The last gear in each wheel drive of a toy turns the 2 mm knurled steel axle it sits on, at 220 rpm and up to 88 mN m when stalled. Distances run along the axle from the gearbox's mid-plane. A ten-tooth nylon pinion, module 0.5, 20 degrees, shifted +0.3, drives it at 3.6:1 from 11.6 mm away, anywhere between 3.8 and 11.2 mm. The case wall is at 11.4 mm. Below 3.8 mm a neighbouring wheel sweeps to within 1.75 mm of the axle's centre. On one side of the toy a 24-tooth nylon idler, 14.95 mm away and between 9.0 and 11.2 mm, also takes power from it. Two go into each toy, 200,000 a year, greased.

Slipping on the axle is the main risk: 88 mN m at a 1 mm radius is 88 N at the knurl. The bore is 1.97 mm, and a hub lengthens it to 6.7 mm, three times the width of the toothed disc. The hub is 5.2 mm across at its end, leaving 1.6 mm of acetal round the press.

It stops at 4.5 mm, because the neighbouring wheel sweeps past just below and would hit anything over 3.5 mm across.

The teeth lie at the outer end, from 9.0 to 11.2 mm, where the idler runs. There are 36, shifted -0.3 to balance the pinion's shift, which makes the gear 18.7 mm across. At stall they carry 88 / 9 = 9.8 N over a 2.2 mm face.

Both mates are nylon, so this one is moulded in acetal. One gear serves both sides of the toy.

The part in CadQuery (millimetres):

```python
"""Axle gear."""

import math
import cadquery as cq

DRAFT = 0.6
SLOPE = math.tan(math.radians(DRAFT))
KNURL_PRESS = 0.03
MODULE = 0.5
PRESSURE = math.radians(20)
BACKLASH = 0.06
AXLE_GEAR = (36, -0.3)
PIN_D = 2
GEAR_W = 2.2
PRESSED_HUB_D = 5.2
GEAR_X = (1.6, 11.2)


def polar(r, degrees):
    return r * math.cos(math.radians(degrees)), r * math.sin(math.radians(degrees))


def boss(root, tip, d):
    """A round boss that points down, d across at the tip and drafted from the root."""
    height = root - tip
    return cq.Workplane(obj=cq.Solid.makeCone(d / 2, d / 2 + SLOPE * height, height, cq.Vector(0, 0, tip)))


def base_radius(gear):
    return MODULE * gear[0] / 2 * math.cos(PRESSURE)


def half_tooth(gear, radius):
    """Half the angle that an involute tooth takes up at that radius."""
    involute = lambda angle: math.tan(angle) - angle
    teeth, shift = gear
    return (math.pi / 2 + 2 * shift * math.tan(PRESSURE) - BACKLASH / MODULE) / teeth + involute(PRESSURE) - involute(math.acos(min(base_radius(gear) / radius, 1)))


def tip_radius(gear):
    return MODULE * (gear[0] / 2 + gear[1] + 1)


def spur(gear, z0, z1):
    """A spur gear, with a tooth on its x axis."""
    tip, root = tip_radius(gear), MODULE * (gear[0] / 2 + gear[1] - 1.25)
    start = max(base_radius(gear), root)
    middle = 0.55 * start + 0.45 * tip
    pitch = 360 / gear[0]
    # below the base circle the tooth's sides run parallel down to the root circle
    foot = math.degrees(math.asin(start * math.sin(half_tooth(gear, start)) / root))
    outline = cq.Workplane("XY", origin=(0, 0, z0)).moveTo(*polar(root, -foot))
    for i in range(gear[0]):
        turn = i * pitch
        flank = lambda radius, way: polar(radius, turn + way * math.degrees(half_tooth(gear, radius)))
        outline = (
            outline.lineTo(*flank(start, -1))
            .threePointArc(flank(middle, -1), flank(tip, -1))
            .threePointArc(polar(tip, turn), flank(tip, 1))
            .threePointArc(flank(middle, 1), flank(start, 1))
            .lineTo(*polar(root, turn + foot))
            .threePointArc(polar(root, turn + pitch / 2), polar(root, turn + pitch - foot))
        )
    return outline.close().extrude(z1 - z0)


def bore(z0, z1, d):
    """A bore with a lead-in at each end."""
    return (
        cq.Workplane("XZ")
        .polyline([(0, z0), (d / 2 + 0.2, z0), (d / 2, z0 + 0.3), (d / 2, z1 - 0.3), (d / 2 + 0.2, z1), (0, z1)])
        .close()
        .revolve(360, (0, 0), (0, 1))
    )


OUTER_ROW = (GEAR_X[1] - GEAR_W, GEAR_X[1])

result = (
    spur(AXLE_GEAR, *OUTER_ROW)
    .union(boss(OUTER_ROW[0], 4.5, PRESSED_HUB_D))
    .cut(bore(4.5, GEAR_X[1], PIN_D - KNURL_PRESS))
)
```
